- Upper half of a drone's motor pod: carries the motor, and with a cup below it clamps the arm's tube and encloses the speed controller.
- Datum: x = 0 on the rotor's axis, z = 0 on the tube's axis.
- Motor: foot at z = 8, four M4 screws from below on a 35 mm circle. Its turning bell is 88.6 mm across from z = 13 up. Three 4 mm leads pass down at y = 27 through a rubber seal.
- Tube: 40 mm outside, ends at x = -50, with a 4.1 mm locating hole on top at x = -68.
- Cup: 89 mm across; M4 screws come up at x = -90 and -61, y = ±26.5, and at x = 38, y = 0. A 2.5 mm foam gasket lies between the halves.
- Thrust 147 N upward, torque 6 N m.
- Rain and spray mist; the controller's heat must get out.
- 1,800 a year.

Heat, a flat motor seat and 1,800 a year point to an aluminium die casting, painted against spray.

A round deck, 3.5 mm thick with a 3 mm rim, carries the motor. A half-round clamp with 3 mm of wall runs from x = -100 to about -47, just under 3 mm short of the turning bell. The tube is thus gripped over 50 mm.

The screws thread into this half, where the ears have 9 mm for them. Thrust pries at the clamp: 147 N x 90 / 29 puts about 460 N on the nearer pair, little for two M4.

The casting ends 0.8 mm above the axis, so the ears close on the tube and not on each other. At the front a cast pad hangs 1.4 mm lower and limits the gasket's squeeze. A threaded boss on top takes a peg screw into the tube's hole, which sets the rotor upright. The lead hole is 16 mm at the top and widens downward for draft.

CAD program (CadQuery, mm):

```python
"""Motor mount."""

import math
import cadquery as cq

TUBE_D = 40
M4_CLEAR = 4.5
POD_R = 44.5
POD_WALL = 3
POD_TOP = 8
POD_SPLIT = 1.6
NOSE_PAD_D = 9
POD_GATE = (8, 2.6)
POD_MOUTH, POD_STOP, POD_CLAMP_D = -100, -50, 46
POD_PEG_X, POD_PEG_Z, POD_PEG_BOSS_D = -68, 25.5, 9  # a screw in each half reaches through the tube's wall
POD_EARS = [(x, s * 26.5) for x in (-90, -61) for s in (1, -1)]
POD_EAR_R = 4.8
POD_EAR_HIGH = 10
POD_NOSE_SCREW = (38, 0)
MOTOR_PCD = 35
PHASE_HOLE = (0, 27)
PHASE_HOLE_D = 16


def polar(r, angle):
    return r * math.cos(math.radians(angle)), r * math.sin(math.radians(angle))


def turned(points, axis="Z", origin=(0, 0, 0)):
    """A solid of revolution from (radius, station) points."""
    corners = points if axis == "Z" else [(s, r) for r, s in points]
    along = (0, 1, 0) if axis == "Z" else (1, 0, 0)
    return cq.Workplane("XZ", origin=origin).polyline(corners).close().revolve(360, (0, 0, 0), along)


def tapered(corners, z, height, angle=1.0):
    """A drafted pad on an anticlockwise polygon."""
    return cq.Workplane("XY", origin=(0, 0, z)).polyline(corners).close().extrude(height, taper=angle)


def gate_flat(y, z, gate):
    """A flat on a casting's round edge, standing on the parting at z."""
    w = gate[0] / 2 + 0.1
    return tapered([(-w, y - 1.6), (w, y - 1.6), (w, y + 0.02), (-w, y + 0.02)], z, gate[1] + 0.1, 0.8)


MOTOR_SCREWS = [polar(MOTOR_PCD / 2, a) for a in (45, 135, 225, 315)]
POD_SCREWS = [*POD_EARS, POD_NOSE_SCREW]


def pod_clamp(ear_height):
    """The upper half of the tube clamp with its four ears."""
    low, r, end = POD_SPLIT / 2, POD_CLAMP_D / 2, POD_STOP + 3
    clamp = turned(
        [(0, POD_MOUTH), (r - 3.2, POD_MOUTH), (r, POD_MOUTH + 0.6), (r, end - 0.8), (0, end + 0.6)], "X"
    ).intersect(cq.Workplane("XY", origin=(0, 0, low)).box(300, 100, 100, centered=(True, True, False)))
    x, y = POD_EARS[0][0], POD_EARS[0][1] + 1.5
    clamp = clamp.union(tapered([(x, -y), (-34, -y), (-34, y), (x, y)], low, 4, 3))
    # each slot spans the tube and makes a pair of ears
    for x, y in POD_EARS[::2]:
        ears = (
            cq.Workplane("XY", origin=(x, 0, low))
            .moveTo(POD_EAR_R, -y)
            .lineTo(POD_EAR_R, y)
            .threePointArc((0, y + POD_EAR_R), (-POD_EAR_R, y))
            .lineTo(-POD_EAR_R, -y)
            .threePointArc((0, -y - POD_EAR_R), (POD_EAR_R, -y))
            .close()
            .extrude(ear_height - low, taper=2)
        )
        clamp = clamp.union(ears)
    boss = turned(
        [(0, r - 3), (POD_PEG_BOSS_D / 2 + 0.5, r - 3), (POD_PEG_BOSS_D / 2, POD_PEG_Z), (0, POD_PEG_Z)],
        origin=(POD_PEG_X, 0, 0),
    )
    return clamp.union(boss)


def mount_casting():
    low, under = POD_SPLIT / 2, POD_TOP - POD_WALL - 0.5
    rim = (
        cq.Sketch()
        .circle(POD_R - POD_WALL)
        .push([POD_NOSE_SCREW])
        .circle(6, mode="s")
        .reset()
        .vertices()
        .fillet(2.5)
    )
    room = (
        cq.Workplane("XY", origin=(0, 0, low))
        .placeSketch(rim)
        .extrude(under - low, taper=5)
        .faces(">Z")
        .edges()
        .fillet(1)
    )
    nose_pad = turned(
        [(0, low - POD_SPLIT + 0.2), (NOSE_PAD_D / 2 - 0.2, low - POD_SPLIT + 0.2), (NOSE_PAD_D / 2, low), (0, low)],
        origin=(*POD_NOSE_SCREW, 0),
    )
    tube = turned([(0, POD_MOUTH - 1), (TUBE_D / 2, POD_MOUTH - 1), (TUBE_D / 2, POD_STOP), (0, POD_STOP + 1)], "X")
    phase_hole = turned(
        [(0, low), (PHASE_HOLE_D / 2 + 0.7, low), (PHASE_HOLE_D / 2, low + POD_TOP), (0, low + POD_TOP)],
        origin=(*PHASE_HOLE, 0),
    )
    return (
        turned([(0, low), (POD_R, low), (POD_R - 0.3, POD_TOP - 0.8), (POD_R - 1.1, POD_TOP), (0, POD_TOP)])
        .union(pod_clamp(POD_EAR_HIGH))
        .union(gate_flat(POD_R, low, POD_GATE))
        .cut(room)
        .union(nose_pad)
        .cut(tube)
        .cut(phase_hole)
    )


drill = cq.Workplane("XY", origin=(0, 0, -5))
motor_holes = drill.pushPoints(MOTOR_SCREWS).circle(M4_CLEAR / 2).extrude(40)
pod_holes = drill.pushPoints([*POD_SCREWS, (POD_PEG_X, 0)]).circle(2).extrude(40)  # M4

result = mount_casting().cut(motor_holes).cut(pod_holes)
```
